Two uprights, one at each side, complete the frame behind a coil winder's front panel and keep offcuts of fine wire out of the housing; with 2,000 machines a year, 4,000 are needed. Taking the frame's front plane and the steel side wall's inner face as datums, the wall's front edge lies 3.8 mm behind the plane, the panel's rim reaches 3.5 mm behind it just outside the upright, and a foam strip 6 mm wide, centred 6.5 mm from the wall's face, is squeezed against the upright from 5 to 3.5 mm. Cross rails of 2 mm sheet close the frame above and below: their outer faces are 175 mm apart, their 13 mm wide fronts lie in the same plane, and their legs run back from the outer edges with 1 mm inside radii, while a circuit board begins 21 mm from the wall.

An angle does both jobs: one flange carries the foam and the other joins the side wall. It is laser cut from 2 mm DC01 and bent once.

The front flange is 13 mm wide. The foam covers 3.5 to 9.5 mm from the wall, and the bend's outer radius ends at 3 mm, so the strip lies wholly on flat metal. The flange still stays 8 mm clear of the circuit board.

The leg is 16 mm deep. Its first 3.8 mm stands ahead of the wall, where the panel's rim laps over it. The other 12.2 mm lies against the wall and takes the spot welds.

At both ends the front flange is cut back to fit between the cross rails, which leaves it 149 mm long. The leg runs on behind them to 171 mm and stops 2 mm short of each frame edge, where their own legs lie. The cut-outs are 3 mm deep, for the rails' sheet and inside radius. Both ends are alike, so the same piece serves left and right.

The part in OpenSCAD (millimetres):

```openscad
// Panel rail. An upright of the frame. Its face fits between the cross rails, and its leg runs on behind them.

$fn = 96;
eps = 0.01;

HOUSING_H = 178;
LEAN = 8;
SHEET = 2;
SHEET_R = 1;
PANEL_SEAT = 5.5;
RAIL_FACE = 13;
RAIL_LEG = 16;
FRAME_FOOT = 3.5;
FRAME_TOP = (HOUSING_H - SHEET + PANEL_SEAT * sin(LEAN)) / cos(LEAN);

length = FRAME_TOP - FRAME_FOOT;

// Points of a quarter arc about the centre of the bend, from angle a to angle b.
function bend(r, a, b, steps = $fn / 4) = [
    for (i = [0 : steps])
        let (t = a + (b - a) * i / steps)
            [r * cos(t) - SHEET - SHEET_R, r * sin(t) - SHEET - SHEET_R]
];

// Section of the bent strip: the leg runs down, the face runs to -x.
module folded() {
    polygon(concat(
        [[0, -RAIL_LEG]],
        bend(SHEET_R + SHEET, 0, 90),
        [[-RAIL_FACE, 0], [-RAIL_FACE, -SHEET]],
        bend(SHEET_R, 90, 0),
        [[-SHEET, -RAIL_LEG]]
    ));
}

module rail() {
    difference() {
        rotate([90, 0, 0])
            linear_extrude(height = length - 2 * SHEET, center = true)
                folded();

        // The face and the bend stop short of the cross rails.
        for (side = [-1, 1])
            translate([0, side * length / 2, 0])
                cube([2 * RAIL_FACE + 2 * eps, 2 * RAIL_FACE, 2 * (SHEET + SHEET_R)], center = true);
    }
}

rail();
```
